Please design the outboard support for the three track wheels on a mower's right side. Use x rearward from the middle wheel, y outward from the side wall's outer face, z up from the ground.

The 4 mm steel wall carries your part; it reaches down to z = 70. Wheel axles lie at z = 104. Those at x = 0 and 324 end in M12 screws, their spacers at y = 131. The idler's plain 20 mm axle, at x = -308, must slide from 10 mm forward to 20 mm rearward. Wheels are 130 mm across and 36 wide, centred on y = 85, with hubs 64 across and 44 long.

A 4 mm cross plate at x = 215 ties wall and part together from below. Stay inside the track: up to y = 123, its guide teeth come within 53 mm of the idler and rear axles.

A wheel can take 2 kN, about 1.3 kN of it on your side. Mud and stones. 300 a year.

The part has to reach over the wheels from the wall and come down outside them, so an angle does it: a top welded to the wall and a flange whose inner face lies at y = 131. I laser cut it from 4 mm S235 and fold it once. At 300 a year that needs no die.

The top lies at z = 133 to 137, and the wheels reach z = 169, so they rise through slots. These are 46 mm wide, which leaves 1 mm beside each hub end and 5 mm beside the rim. The middle slot is 144 long. The front and rear ones run out at the ends, and the rear one starts at x = 227, so the cross plate at 215 still meets a full top.

The flange reaches down to z = 70, level with the wall, for depth around the axle holes. Two are 12.5 mm for the M12 screws. The idler gets a 20.5 mm slot, 50 long, for its 30 mm of travel.

On its own, the part is too weak at the idler. Its 1.3 kN, 133 mm out from the wall, makes 173 N m, and the cross plate at 215 is too far back to take it. The full top between the front and middle slots is 125 mm wide and yields at 125 x 4² / 6 x 235 = 78 N m; even if the load spreads over twice that width, it yields at 157. So I have asked the cross plate's designer for a second one, also 4 mm, at x = -185, welded to wall, top and flange, and reaching down to z = 85 at the wall. The front slot ends at x = -197, so this plate meets a full top too. That plate sees about 1.7 kN, or 150 MPa at the wall, and clears both wheels. The 4 mm wall alone would then bend in its turn, under 1.7 kN x 133 mm = 226 N m. An 8 mm plate already doubles its inner face from the tube that joins the walls at the nose back to x = -228. I have asked that plate's designer to extend it to x = -155, with the last 60 mm reaching down to z = 80, welded along all its edges. Wall and plate, 12 mm together, then see 226 000 / (60 x 12² / 6) = 157 MPa. The idler's load needs both pieces, so the frame mustn't go into use without them.

The part in FreeCAD (millimetres):

```python
"""Right beam."""

import math

import FreeCAD as App
import Part
from FreeCAD import Vector


WALL_Y, WALL_T, WALL_BEND = 305, 4, 4
SILL_Z = 70
WALL_HEEL = 358
TRACK_Y = 390
RAIL_H = 13
CARCASS = 14
TREAD = 12
WHEEL_D = 130
AXLE_Z = WHEEL_D / 2 + RAIL_H + CARCASS + TREAD
IDLER_X, MIDDLE_X, REAR_X = -308, 0, 324
WHEELS_X = (IDLER_X, MIDDLE_X, REAR_X)
WHEEL_BEARING = (20, 47, 14)
BEAM_Y, BEAM_TOP, BEAM_SLOT = 440, 137, 46
IDLER_TRAVEL, SLOT_PLAY = (-10, 20), 0.5


def turn_at(a, b, c):
    """How far the way a, b, c turns left at b, in radians."""
    return (math.atan2(c[1] - b[1], c[0] - b[0]) - math.atan2(b[1] - a[1], b[0] - a[0]) + math.pi) % (2 * math.pi) - math.pi


def outline(corners):
    """A face through corners (u, v) or (u, v, radius)."""
    marks = []
    for a, b, c in zip([corners[-1], *corners], corners, [*corners[1:], corners[0]]):
        here = Vector(b[0], b[1], 0)
        radius = b[2] if len(b) > 2 else 0
        if not radius:
            marks.append([here])
            continue
        back = (Vector(a[0], a[1], 0) - here).normalize()
        on = (Vector(c[0], c[1], 0) - here).normalize()
        half = abs(turn_at(a, b, c)) / 2
        reach = radius * math.tan(half)
        marks.append([here + back * reach, here + (back + on).normalize() * (radius * (1 / math.cos(half) - 1)), here + on * reach])
    edges = []
    for mark, following in zip(marks, [*marks[1:], marks[0]]):
        if len(mark) > 1:
            edges.append(Part.Arc(*mark).toShape())
        if (mark[-1] - following[0]).Length > 1e-6:
            edges.append(Part.LineSegment(mark[-1], following[0]).toShape())
    return Part.Face(Part.Wire(edges))


def slot(x, y, length, width):
    """A face with round ends, length overall, centred on (x, y)."""
    r = width / 2
    h = length / 2 - r
    return Part.Face(Part.Wire([
        Part.LineSegment(Vector(x - h, y - r, 0), Vector(x + h, y - r, 0)).toShape(),
        Part.Arc(Vector(x + h, y - r, 0), Vector(x + h + r, y, 0), Vector(x + h, y + r, 0)).toShape(),
        Part.LineSegment(Vector(x + h, y + r, 0), Vector(x - h, y + r, 0)).toShape(),
        Part.Arc(Vector(x - h, y + r, 0), Vector(x - h - r, y, 0), Vector(x - h, y - r, 0)).toShape(),
    ]))


def idler_slot(width):
    across = width + SLOT_PLAY
    return slot(IDLER_X + sum(IDLER_TRAVEL) / 2, AXLE_Z, IDLER_TRAVEL[1] - IDLER_TRAVEL[0] - SLOT_PLAY + across, across)


side = 1

width, fold, middle = BEAM_Y - WALL_Y, WALL_T + WALL_BEND, WALL_Y - TRACK_Y
front, rear, nose, tail = IDLER_X, REAR_X + 12, IDLER_X - 44, REAR_X + 30
sheet = Vector(0, 0, WALL_T)

top = outline([(front, 0), (front, fold - width), (rear, fold - width), (rear, middle), (WALL_HEEL - 4, middle), (WALL_HEEL - 4, 0)]).extrude(sheet)
top = top.cut(slot(front, middle, 222, BEAM_SLOT).extrude(sheet))  # ends at x = -197: the cross plate at -185 needs a full top
top = top.cut(slot(MIDDLE_X, middle, 144, BEAM_SLOT).extrude(sheet))
top = top.cut(slot(REAR_X, middle, 194, BEAM_SLOT).extrude(sheet))
top.translate(Vector(0, 0, BEAM_TOP - WALL_T))

# The bend between top and wall, drawn as (y, z) and stood up along x
knee = outline([(fold - width, BEAM_TOP), (-width, BEAM_TOP, fold), (-width, BEAM_TOP - fold),
                (WALL_T - width, BEAM_TOP - fold), (WALL_T - width, BEAM_TOP - WALL_T, WALL_BEND), (fold - width, BEAM_TOP - WALL_T)])
knee = knee.extrude(Vector(0, 0, rear - front))
knee.Placement = App.Placement(Vector(front, 0, 0), App.Rotation(Vector(1, 1, 1), 120))

# The wall, drawn as (x, z) and stood up
wall = outline([(rear, BEAM_TOP - fold), (front, BEAM_TOP - fold), (front, BEAM_TOP - fold - 2), (front - 20, BEAM_TOP - fold - 3, 30), (nose - 4, AXLE_Z - 6, 12),
                (front - 16, SILL_Z, 36), (tail, SILL_Z, 30), (tail, AXLE_Z + 14, 18), (rear, BEAM_TOP - fold - 3)]).extrude(sheet)
wall = wall.cut(idler_slot(WHEEL_BEARING[0]).extrude(sheet))
for x in WHEELS_X[1:]:
    wall = wall.cut(Part.makeCylinder(12.5 / 2, WALL_T, Vector(x, AXLE_Z, 0)))
wall.Placement = App.Placement(Vector(0, WALL_T - width, 0), App.Rotation(Vector(1, 0, 0), 90))

beam = top.fuse(knee).fuse(wall).removeSplitter()
if side > 0:
    beam = beam.mirror(Vector(0, 0, 0), Vector(0, 1, 0))

result = beam
Part.show(result)
```
